Inside the back wall of a hollow manikin torso, a heavy rubber mat already stops the wall from vibrating. What's missing is something to calm the air in the cavity, which is excited by loudspeakers between 100 Hz and 8 kHz.

The new piece is bonded to the mat's face. The mat measures 310 x 206 with 10 mm corners. From the middle of its lower edge a notch 168 wide and 90 high is cut out for a connector panel, whose plugs and leads must stay free. The mat's face lies 77 mm from the torso's mid-plane, and hanging leads take the first 45 mm from that plane. Indoor use, no load. Number needed: 120 a year.

Air in a closed box is calmed by something porous that it has to move through, so this is a sheet of foam, cut flat and bonded on. It has the mat's outline, 310 x 206 with the same 168 x 90 notch: that covers the whole mat and keeps the plugs clear.

The thickness is the one real choice. There is 32 mm between the mat and the leads, and I use 20. Foam on a hard wall works best from the frequency where its thickness is a quarter wavelength: 343 / (4 x 0.020) = 4.3 kHz. It helps less and less below that. The 12 mm left over keeps the leads from brushing the foam when they swing. Inner corners of 10 mm stop the notch from tearing as the sheet is handled.

CAD program (build123d, mm):

```python
"""Rear damping foam.

The origin is the middle of the 310 x 206 outline, on the face that is bonded to the mat; y is up, and z points into the cavity.
MAT_Z and PANEL_Z are the heights of the mat's and the panel's middle above the table.
"""

from build123d import *

MAT_W = 310
MAT_H = 206
MAT_Z = 163
FOAM_T = 20
PANEL_Z = 108
PANEL_W = 168
PANEL_H = 84


def lining(thickness, rear, *holes):
    """A sheet of damping; the rear ones are notched round the connector panel."""
    with BuildPart() as sheet:
        with BuildSketch():
            RectangleRounded(MAT_W, MAT_H, 10)
            if rear:
                with Locations((0, -MAT_H / 2)):
                    RectangleRounded(PANEL_W, 2 * (PANEL_Z + PANEL_H / 2 - MAT_Z) + MAT_H, 10, mode=Mode.SUBTRACT)
            for x, z in holes:
                with Locations((x, z - MAT_Z)):
                    Circle(6, mode=Mode.SUBTRACT)  # room for screw tips in another sheet; this one has no such holes
        extrude(amount=thickness)
    return sheet.part


result = lining(FOAM_T, True)
```
